This is the first moving bone of a robot finger; two per hand, 20 a year. It rolls on its neighbours without pins.

- Knuckle: a fixed cylinder of 5 mm radius, 13 mm wide; 0 to 95 degrees.
- Next bone: a cylinder of 4 mm radius, 12 mm wide; 0 to 110 degrees. Contact lines are 48 mm apart.
- Each joint is laced with two 0.8 mm aramid cords, 3.5 mm either side of the middle.
- Driving cords, 1 mm: at the knuckle they cross 5 mm to the palm side and 3.25 mm to the back of the axis, at the next joint 5 and 2.2 mm. Two end in this bone and two run through. A 0.8 mm cord that crosses the next joint starts here.
- A soft sleeve, 29 mm long, fits a 12 mm wide shaft.

A cord may pull with 200 N. The joints must stop when straight; for this each neighbour has a square lug, 4 mm wide, on the back of its cylinder.

Rolling sets the frame: cylinders of 5 and 4 mm radius with their axes 48 - 5 - 4 = 39 mm apart. I print the bone in PLA on its side, so that the layers follow the rolling faces instead of stepping across them.

The shaft is 12 mm wide with a ridge 5 mm across on the palm side, up to 7.5 mm from the axis, which holds the flexor's 1.6 mm bore. Cords leave over round lips of 2 mm radius, so they aren't bent sharply as the joint closes. At the next joint the flexor turns 110 / 2 = 55 degrees, and this sets where its block ends: 3 mm behind the axis. The lip then stays round to 56 degrees, and the block clears the next bone by 0.2 mm at full bend. A block that ended at 3.5 mm would cut the lip off after 38 degrees: past 76 degrees of bend the cord would be pulled over an edge, by 17 degrees at the end.

Each lacing cord lies in a groove 1.1 mm deep round the cylinder, below the rolling surface. The grooves widen outward to print lying down. Two 2 mm holes take the knots of their tails.

The two cords that end here are knotted in a slot through the bone, each behind a 1.4 mm bore, clear of those that run on. Square lugs, 4 mm wide, on the backs of both cylinders meet the neighbours' when straight.

The part in FreeCAD (millimetres):

```python
"""Finger proximal bone."""

import math
import FreeCAD as App
import Part
from FreeCAD import Vector

TENDON = 1
RUN_HOLE = 1.6
KNOT_HOLE = 1.4
THIN_HOLE = 1.2
MCP_R, PIP_R = 5, 4  # rolling radii at the knuckle (MCP) and at the next, middle joint (PIP)
MCP_RANGE = 95
PIP_RANGE = 110
BONE_W = 12
BONE_TOP = 7.5
SET_BACK = 3  # where the flexor's block ends behind the middle joint's axis; further back it would cut the round lip short
FLEXOR = (-5, 5)
KNUCKLE_EXTENSOR = (1.3, -3.25)
EXTENSOR = (1.8, -2.2)
LIP_R, MOUTH_W, MOUTH_H, WAY_Y = 2, 2.3, 1.4, 0.3  # a mouth takes two cords side by side
STOP_W = 4  # the lugs that meet when a joint is straight
LIGAMENT_Y, GROOVE_W, GROOVE_DEEP = 3.5, 1.2, 1.1
FLANK, TUNNEL_W, TAIL_HOLE = 0.75, 3.1, 1.4  # grooves widen by FLANK on each side for each millimetre of depth, so that they print lying
KNOT_D = 3.2
TIE_D = 2
TIE_X = 20.5
DIMPLE = 0.5
KNUCKLE_KNOTS, KNOT_SLOT, KNOT_FORK = (15, 1.6, 0.6), 4.5, 9  # a knuckle's two knots lie between the running cords' ways
COUPLING_KNOT = (-8.5, 0.6, 0.6)  # from the axis of the middle joint
PROXIMAL_SLEEVE_X = 5
CHANNEL_BEND = 15
Y_AXIS = Vector(0, 1, 0)


def polar(radius, angle):
    return radius * math.cos(math.radians(angle)), radius * math.sin(math.radians(angle))


def polyline(*points):
    """Straight edges through points (x, z) in the bone's middle plane."""
    return Part.makePolygon([Vector(x, 0, z) for x, z in points]).Edges


def arc(a, b, c):
    """An arc through three points (x, z) in the bone's middle plane."""
    return Part.Arc(*[Vector(x, 0, z) for x, z in (a, b, c)]).toShape()


def slab(edges, half_width):
    """A closed profile in the middle plane, extruded to both sides."""
    face = Part.Face(Part.Wire(edges))
    return face.translated(Vector(0, -half_width, 0)).extrude(Vector(0, 2 * half_width, 0))


def cut_all(shape, cuts):
    for cut in cuts:
        shape = shape.cut(cut)
    return shape


def bore(a, b, d):
    a, b = Vector(*a), Vector(*b)
    return Part.makeCylinder(d / 2, (b - a).Length, a, b - a)


def tube(corners, d, radius=CHANNEL_BEND):
    """A cord's way, with its bend rounded."""
    start, corner, end = [Vector(*c) for c in corners]
    back = (start - corner).normalize()
    ahead = (end - corner).normalize()
    half = back.getAngle(ahead) / 2
    bend_start = corner + back * (radius / math.tan(half))
    bend_end = corner + ahead * (radius / math.tan(half))
    bend_middle = corner + (back + ahead).normalize() * (radius / math.sin(half) - radius)
    path = Part.Wire([
        Part.LineSegment(start, bend_start).toShape(),
        Part.Arc(bend_start, bend_middle, bend_end).toShape(),
        Part.LineSegment(bend_end, end).toShape(),
    ])
    profile = Part.Wire(Part.Circle(start, corner - start, d / 2).toShape())
    return path.makePipeShell([profile], True, False)


def way_z(guide, d=RUN_HOLE):
    """The height of a bore whose roof lies just clear of a cord in that guide."""
    return guide[1] + TENDON / 2 + 0.1 - d / 2


def backward(shape):
    return shape.rotated(Vector(0, 0, 0), Vector(0, 0, 1), 180)


def flank(radius, flexion, top):
    """Where the flank leaves the roller, just past the last line of contact, and where it reaches the top."""
    angle = flexion / 2 + 3
    x, z = polar(radius, angle)
    return (x, z), (x - (top - z) * math.tan(math.radians(angle)), top)


TAIL_Z = PIP_R - GROOVE_DEEP + TAIL_HOLE / 2 - 0.1


def groove_section(x, y, floor, depth):
    """The section, across the bone at x, of a groove whose floor lies at floor."""
    w, flare = GROOVE_W / 2, FLANK * abs(depth)
    corners = [(-w, floor), (w, floor), (w + flare, floor + depth), (-w - flare, floor + depth), (-w, floor)]
    return Part.Face(Part.makePolygon([Vector(x, y + across, out) for across, out in corners]))


def ligament_grooves(rollers, x0, x1):
    """The ligament is laced through a tunnel round each roller; its tails lie in a groove on the back and in a bore on the palm side."""
    grooves = []
    for y in (-LIGAMENT_Y, LIGAMENT_Y):
        for x, radius in rollers:
            section = groove_section(x, y, radius - GROOVE_DEEP, GROOVE_DEEP + 0.3)
            grooves.append(section.revolve(Vector(x, 0, 0), Y_AXIS, 360))
        section = groove_section(x0, y, GROOVE_DEEP - PIP_R + 0.05, -2.2)
        grooves.append(section.extrude(Vector(x1 - x0, 0, 0)))
        grooves.append(bore((x0, y, TAIL_Z), (x1, y, TAIL_Z), TAIL_HOLE))
    return grooves


def tunnel_mouths(x, radius, x0, x1, inner=LIGAMENT_Y - TUNNEL_W / 2):
    """Opens the roofs of a roller's two tunnels from x0 to x1, where they would run out thin."""
    width = LIGAMENT_Y + TUNNEL_W / 2 - inner
    opening = Part.makeBox(x1 - x0, width, BONE_TOP, Vector(x0, inner, 1))
    opening = opening.cut(Part.makeCylinder(radius + 0.2, width, Vector(x, inner, 0), Y_AXIS))
    return [opening, opening.mirror(Vector(0, 0, 0), Y_AXIS)]


def tie_holes(x):
    """Each joins a ligament's two tails, which are knotted there."""
    return [bore((x, y, -BONE_TOP), (x, y, BONE_TOP + 1), TIE_D) for y in (-LIGAMENT_Y, LIGAMENT_Y)]


def dimples(x, d):
    return [bore((x, y - DIMPLE, 0), (x, y + DIMPLE, 0), d) for y in (-BONE_W / 2, BONE_W / 2)]


def stop_lug(radius, *tail):
    """A square corner on the back of a roller, between its grooves; it meets the other bone's when the joint is straight."""
    return slab(polyline((0, 0), *tail, (0, -radius), (radius, -radius), (radius, 0), (0, 0)), STOP_W / 2)


def mouth(guide, flexion, depth=1.5):
    """The slot in which a cord leaves for a joint that lies toward +x. Its roof is a round lip, which the cord wraps as the joint bends."""
    (x, z), turn = guide, flexion / 2 + 3
    roof = z + TENDON / 2

    def on_lip(angle):
        dx, dz = polar(LIP_R, angle - 90)
        return x + dx, roof + LIP_R + dz

    lip_end = on_lip(turn)
    dx, dz = polar(2 * LIP_R, turn)
    flare_end = (lip_end[0] + dx, lip_end[1] + dz)
    lip = arc((x, roof), on_lip(turn / 2), lip_end)
    rest = polyline(lip_end, flare_end, (2 * MCP_R, flare_end[1]), (2 * MCP_R, roof - MOUTH_H),
                    (x - depth, roof - MOUTH_H), (x - depth, roof), (x, roof))
    return slab([lip] + rest, MOUTH_W / 2)


def before_middle_joint(span):
    """The two mouths at a middle joint, and the pocket that holds the coupling cord's knot behind a bore of its own."""
    x, y, z = COUPLING_KNOT
    cuts = [mouth(FLEXOR, PIP_RANGE), mouth(EXTENSOR, PIP_RANGE), bore((x, y - KNOT_D / 2 - 0.4, z), (x, BONE_W, z), KNOT_D),
            bore((EXTENSOR[0] - 1, WAY_Y, EXTENSOR[1] - 0.2), COUPLING_KNOT, THIN_HOLE)]
    return [cut.translated(Vector(span, 0, 0)) for cut in cuts]


def phalanx(span, radius, flexion, set_back, tie_x):
    """A bone between two rollers, with the flexor's guide block behind the far one."""
    leave, crest = flank(radius, flexion, BONE_TOP)
    leave, crest = (-leave[0], leave[1]), (-crest[0], crest[1])
    back = (math.sqrt(radius**2 - PIP_R**2), -PIP_R)  # where the near roller meets the back
    bone = slab([
        arc(leave, (-radius, 0), back),
        *polyline(back, (span, -PIP_R)),
        arc((span, -PIP_R), (span + PIP_R, 0), (span, PIP_R)),
        *polyline((span, PIP_R), (span - set_back, PIP_R), (span - set_back - 0.5, BONE_TOP), crest, leave),
    ], BONE_W / 2)
    for s in (-1, 1):  # the ridge's two slopes
        corners = [(s * BONE_W / 2, 0), (s * BONE_W / 2, BONE_W / 2), (0, BONE_W / 2), (s * BONE_W / 2, 0)]
        slope = Part.Face(Part.makePolygon([Vector(-radius, y, PIP_R + z) for y, z in corners]))
        bone = bone.cut(slope.extrude(Vector(span + 2 * radius, 0, 0)))
    tail = [(0.2 - PROXIMAL_SLEEVE_X, -PIP_R)] if radius > PIP_R else []
    bone = bone.fuse(backward(stop_lug(radius, *tail)))
    bone = bone.fuse(stop_lug(PIP_R).translated(Vector(span, 0, 0))).removeSplitter()
    cuts = ligament_grooves([(0, radius), (span, PIP_R)], 1, span - 1)
    cuts += tunnel_mouths(0, radius, -radius, 4.6 - radius)
    cuts += tunnel_mouths(span, PIP_R, span - min(set_back, 3), span + PIP_R)
    if radius > PIP_R:
        cuts += tunnel_mouths(0, radius, -radius, 2.8, LIGAMENT_Y + 0.4)
    cuts += dimples(0, 4.6) + dimples(span, 2.4) + tie_holes(tie_x)
    return cut_all(bone, cuts)


def knuckle_anchor(side):
    """The bore from the knuckle's mouth to the knot of its flexor ("in") or extensor ("out")."""
    x, y, z = KNUCKLE_KNOTS
    if side == "in":
        return (KNOT_FORK - 0.7, -WAY_Y, way_z(FLEXOR)), (x, -y, z)
    return (1 - KNUCKLE_EXTENSOR[0], WAY_Y, way_z(KNUCKLE_EXTENSOR)), (x, y, z)


def knot_slot():
    """The slot for the knuckle's knots."""
    x0, z, r = KNUCKLE_KNOTS[0], KNUCKLE_KNOTS[2], KNOT_D / 2
    x1 = x0 + KNOT_SLOT - KNOT_D
    return slab([
        arc((x1, z - r), (x1 + r, z), (x1, z + r)),
        *polyline((x1, z + r), (x0, z + r)),
        arc((x0, z + r), (x0 - r, z), (x0, z - r)),
        *polyline((x0, z - r), (x1, z - r)),
    ], BONE_W)


EXTENSOR_RISE = (6, -WAY_Y, way_z(EXTENSOR))  # where the running extensor has come up from the knuckle's mouth
length = 48

span = length - MCP_R - PIP_R
bone = phalanx(span, MCP_R, MCP_RANGE, SET_BACK, TIE_X)
cuts = [backward(mouth(FLEXOR, MCP_RANGE, KNOT_FORK + FLEXOR[0])), backward(mouth(KNUCKLE_EXTENSOR, MCP_RANGE))]
cuts += before_middle_joint(span)
cuts.append(bore((KNOT_FORK - 0.5, WAY_Y, way_z(FLEXOR)), (span + FLEXOR[0] - 1, WAY_Y, way_z(FLEXOR)), RUN_HOLE))
cuts.append(tube([(1 - KNUCKLE_EXTENSOR[0], -WAY_Y, way_z(KNUCKLE_EXTENSOR)), EXTENSOR_RISE, (span + EXTENSOR[0] - 1, *EXTENSOR_RISE[1:])], RUN_HOLE))
for side in ("in", "out"):
    cuts.append(bore(*knuckle_anchor(side), KNOT_HOLE))
cuts.append(knot_slot())

result = cut_all(bone, cuts).removeSplitter()
Part.show(result)
```
